Under a row of blue lights in a robot's nose, a dark surround is needed to frame the lamp and cover the bare window round it. Coordinates: x to the robot's left, −y forward, z up.

- The lamp hangs under the upper edge of an opening in the cover and ends 10 mm below that edge, which passes through (x, z) = (148, 168), (218, 160) and (268, 146). Its inner end slopes from (148, 158) to (143, 170). At the outer end the opening's edge turns back from (268, 146) through (254, 120) to (226, 101), with the tip rounded to 4.2 mm.
- The cover's outer surface at z = 142 passes through (x, y) = (133, −344), (189, −321), (234, −286) and (265, −250), and lies 3 to 5 mm further forward at z = 157.
- The surround is carried by a window whose front is 3.15 mm under that surface.
- A camera looks through the window below z = 130, from x = 158 to 216. Keep clear of it.
- No load, indoor light, wiping. One per robot, 100 a year.

With a doubly curved face and 100 pieces a year, printing is the cheapest way to a close fit, and black PA12 is opaque at this thickness. The wall is 2.5 mm. It starts 0.5 mm under the cover's surface, level with the lamp's face if that is set in equally, and leaves 0.15 mm for glue on the window.

In front view it is an L. The long leg runs under the lamp, from 10.3 to 22 mm below the opening's upper edge, so 0.3 mm stays between the two. At the lamp's lower inner corner it is only 0.12 mm, less than printing holds, so the piece is slid 0.2 mm along the window toward the robot's middle before the glue sets; nothing is in its way there. The short leg rises past the lamp's inner end and closes the view from that side. Toward the outer end the piece narrows with the opening.

At x = 216 its lower edge is at about z = 138, which leaves the camera's opening 8 mm. It needs no screws, as nothing pulls on it.

CAD program (build123d, mm):

```python
"""Left bezel."""

import functools
from build123d import *

AXLE_Z = 200
WALL = 3
STATIONS, STATIONS_WIDTH = (0, 70, 135, 190, 236, 268, 284), 285
FLANK = ((0, 13), (2, 62))  # the flank runs on from the edge: (outward, toward the axle)
CHIN_NET = (
    (268, (-340, 2), (-338, 2), (-332, 2), (-317, 2), (-278, 3), (-218, 4), (-182, 6)),
    (276, (-364, 24), (-361, 24), (-352, 24), (-337, 24), (-301, 24), (-244, 26), (-196, 30)),
    (281, (-367, 41), (-364, 41), (-354, 40), (-335, 39), (-298, 42), (-247, 52), (-207, 65)),
    (283, (-372, 58), (-369, 58), (-356, 56), (-334, 55), (-297, 59), (-252, 77), (-214, 102)),
    (284, (-372, 68), (-369, 68), (-356, 66), (-334, 65), (-296, 70), (-251, 88), (-217, 115)),
    (285, (-358, 79), (-355, 79), (-341, 79), (-317, 80), (-281, 87), (-243, 104), (-220, 127)),
    (285, (-358, 121), (-355, 121), (-342, 121), (-319, 121), (-283, 125), (-244, 133), (-224, 142)),
    (285, (-364, 166), (-361, 165), (-348, 164), (-326, 162), (-290, 159), (-248, 157), (-227, 156)),
    (285, (-386, 182), (-383, 182), (-369, 180), (-343, 177), (-302, 172), (-255, 168), (-230, 167)),
    (285, (-390, 200), (-387, 199), (-373, 198), (-347, 193), (-303, 188), (-255, 183), (-230, 181)),
    (284, (-387, 220), (-384, 219), (-370, 217), (-344, 213), (-300, 207), (-253, 202), (-229, 200)),
)
BAND_TOP = ((0, 174), (148, 168), (218, 160), (268, 146))  # (x, z) of the sensor band's opening
BAND_FOOT = ((254, 120), (226, 101), (190, 92), (150, 88), (0, 85))
WINDOW_ROWS = (2.5, 9.25)
WINDOW_ACROSS = 6.25
LAMP_FROM = 146
LAMP_H = 10
BEZEL_H = 22


def faired(points, t):
    """The point at t on the cubic B-spline of these control points."""
    i = max(0, min(int(t), len(points) - 2))
    s, b, c = t - i, points[i], points[i + 1]
    a = points[i - 1] if i else [2 * p - q for p, q in zip(b, c)]
    d = points[i + 2] if i + 2 < len(points) else [2 * q - p for p, q in zip(b, c)]
    weights = ((1 - s) ** 3, 3 * s**3 - 6 * s**2 + 4, 1 + 3 * s + 3 * s**2 - 3 * s**3, s**3)
    return [sum(w * v for w, v in zip(weights, values)) / 6 for values in zip(a, b, c, d)]


@functools.cache
def net_columns(net):
    rows = []
    for width, *spots in net:
        half = [Vector(x * width / STATIONS_WIDTH, y, z) for x, (y, z) in zip(STATIONS, spots)]
        edge = half[-1]
        inward = Vector(0, -edge.Y, min(AXLE_Z - edge.Z, 0)).normalized()
        half += [Vector(width + out, edge.Y, edge.Z) + inward * run for out, run in FLANK]
        rows.append([(-p.X, p.Y, p.Z) for p in half[:0:-1]] + [tuple(p) for p in half])
    return list(zip(*rows))


@functools.cache
def skin(net, depth, rows, across=8):
    """The skin between two rows of a net, so many stations to each side, at a depth under the outside."""
    grid, step = [], 0.01
    for i in range(round((rows[1] - rows[0]) * 4) + 1):
        lines = [[faired(column, rows[0] + i / 4 + d) for column in net_columns(net)] for d in (0, -step, step)]
        grid.append([])
        for j in range(round(across * 8) + 1):
            u = 8 - across + j / 4
            here, left, right, behind, ahead = (Vector(*faired(lines[k], u + d)) for k, d in ((0, 0), (0, -step), (0, step), (1, 0), (2, 0)))
            grid[-1].append(here - (right - left).cross(ahead - behind).normalized() * depth)
    return Face.make_surface_from_array_of_points(grid, tol=0.03, min_deg=3)


@functools.cache
def panel(net, outer, inner, rows, across=8):
    """The wall between two depths under the skin."""
    a, b = skin(net, outer, rows, across), skin(net, inner, rows, across)
    return Solid(Shell([a, b, *(Face.make_surface_from_curves(p, q) for p, q in zip(a.edges(), b.edges()))])).fix()


def band_opening():
    """The smile in the chin, seen from the front."""
    with BuildSketch(mode=Mode.PRIVATE) as front:
        with BuildLine():
            for s in (1, -1):
                top, foot = ([(s * x, z) for x, z in points] for points in (BAND_TOP, BAND_FOOT))
                ThreePointArc(*top[1:])
                ThreePointArc(top[3], *foot[:2])
                ThreePointArc(*foot[1:4])
            ThreePointArc(top[1], top[0], BAND_TOP[1])
            ThreePointArc(foot[3], foot[4], BAND_FOOT[3])
        make_face()
        tips = front.vertices().sort_by(Axis.X)
        fillet([tips[0], tips[-1]], 4.2)
    return front.sketch


def under_brow(drop, start):
    """The strip of the band that lies within `drop` of its upper edge, outboard of `start`."""
    with BuildSketch(mode=Mode.PRIVATE) as front:
        add(offset(band_opening(), -0.6, mode=Mode.PRIVATE))
        with BuildLine():
            edge = ThreePointArc(*[(x, z - drop) for x, z in BAND_TOP[1:]])
            Polyline(edge @ 0, (start, BAND_TOP[1][1] + 2), (BAND_TOP[3][0], BAND_TOP[0][1]), edge @ 1)
        make_face(mode=Mode.INTERSECT)
    return front.sketch


@functools.cache
def make_left_bezel():
    with BuildPart() as bezel:
        add(panel(CHIN_NET, 0.5, WALL, WINDOW_ROWS, WINDOW_ACROSS))
        extrude(Plane.XZ * (under_brow(BEZEL_H, LAMP_FROM - 12) - under_brow(LAMP_H + 0.3, LAMP_FROM - 3.4)), 400, dir=(0, -1, 0), mode=Mode.INTERSECT)
    return bezel.part


result = make_left_bezel()
```
